- Holds a robot's battery down from above. The battery is changed from below, and this part stays in place.
- Datum: top of the 3 mm floor plate, at the battery's centre.
- Battery: 135 wide, 116 long, 2.15 kg; its top is 69 mm above the datum. It needs 2 mm of play at each side.
- A foam pad 120 x 36 x 6 is stuck on top along the width, and should be squeezed by about a third.
- Sockets and fuse holder on the battery's top begin 41 mm from its centre line and must stay free.
- Cables cross 80 mm above the datum.
- The plate is flat and free for fixing from 70 to 115 mm each side of centre, and 25 mm fore and aft.
- Load: upward knocks in transport, up to five times the battery's weight.
- Dry, indoors; 1,000 a year.

The battery leaves downward, so this piece only has to bridge it and press on the foam. I bend a hat from 2 mm 5052-H32, 40 mm wide, which covers the pad and stays well clear of the sockets.

The underside of the top lies 73.2 mm above the plate. That squeezes the foam from 6 to 4.2 mm, so it takes up differences between packs. The top face is at 75.2 mm, below the cables. The legs stand 139 mm apart inside, which gives the 2 mm of play.

Five times the battery's weight is 105 N. Spread over the pad, on a span of 141 mm, it bends the top with 2.1 N m, or about 80 MPa in a section of 40 x 2, which 5052-H32 bears without a rib. Each foot reaches out to 92 mm and takes two M4 screws, 22 mm apart, so that it cannot twist.

CAD program (FreeCAD, mm):

```python
"""Battery strap. The datum, on top of the floor plate at the battery's centre, lies at x = 0, y = 80, z = 61."""

import math

import FreeCAD as App
import Part
from FreeCAD import Vector

PLATE_Z = 58
THICK = 3
MEDIUM = 2
CLEAR = {3: 3.4, 4: 4.5, 5: 5.5}  # screw holes
PLATE_TOP = PLATE_Z + THICK
BATTERY, BATTERY_Y, BATTERY_ROOM = (135, 116, 72), 80, 2  # 7S6P of 18650 cells
STRAP_W = 40
STRAP_X = 84
FOAM_T = 6
FOAM_SQUEEZE = 0.3


def grid(w, h, x=0, y=0):
    return [(x + i * w / 2, y + j * h / 2) for j in (1, -1) for i in (1, -1)]


def folded(t, *line):
    """The section of a sheet along its middle line, with square bends of inner radius t."""
    line = [Vector(x, y, 0) for x, y in line]
    lefts = [Vector(0, 0, 1).cross(b - a).normalize() for a, b in zip(line, line[1:])]
    mitres = [lefts[0], *(a + b for a, b in zip(lefts, lefts[1:])), lefts[-1]]
    sides = {side: [point + mitre * (side * t / 2) for point, mitre in zip(line, mitres)] for side in (1, -1)}
    radii = {side: [0] * len(line) for side in (1, -1)}
    for k in range(1, len(line) - 1):
        for side in (1, -1):
            inner = side * lefts[k - 1].cross(lefts[k]).z > 0
            radii[side][k] = t if inner else 2 * t

    points = sides[-1] + sides[1][::-1]
    bends = radii[-1] + radii[1][::-1]
    edges = []
    for k, (point, r) in enumerate(zip(points, bends)):
        following = (k + 1) % len(points)
        back = (points[k - 1] - point).normalize()
        ahead = (points[following] - point).normalize()
        if r:
            middle = point + (back + ahead) * (r * (1 - math.sqrt(0.5)))
            edges.append(Part.Arc(point + back * r, middle, point + ahead * r).toShape())
        edges.append(Part.LineSegment(point + ahead * r, points[following] - ahead * bends[following]).toShape())
    return Part.Face(Part.Wire(edges))


STRAP_SCREWS = grid(2 * STRAP_X, STRAP_W - 18, y=BATTERY_Y)

leg = BATTERY[0] / 2 + BATTERY_ROOM + MEDIUM / 2
foot = PLATE_TOP + MEDIUM / 2
top = PLATE_Z + BATTERY[2] + FOAM_T * (1 - FOAM_SQUEEZE) + MEDIUM / 2

section = folded(MEDIUM, (-STRAP_X - 8, foot), (-leg, foot), (-leg, top), (leg, top), (leg, foot), (STRAP_X + 8, foot))
section = section.transformed(
    App.Placement(Vector(0, BATTERY_Y - STRAP_W / 2, 0), App.Rotation(Vector(1, 0, 0), 90)).toMatrix()
)
strap = section.extrude(Vector(0, STRAP_W, 0))

# Rounds the upright edges at the ends of the feet
corners = [
    e for e in strap.Edges
    if abs(abs(e.CenterOfMass.x) - (STRAP_X + 8)) < 0.01 and e.BoundBox.ZLength > MEDIUM / 2
]
strap = strap.makeFillet(4, corners)

holes = [Part.makeCylinder(CLEAR[4] / 2, MEDIUM + 2, Vector(x, y, PLATE_TOP - 1)) for x, y in STRAP_SCREWS]
strap = strap.cut(holes)

result = strap
Part.show(result)
```
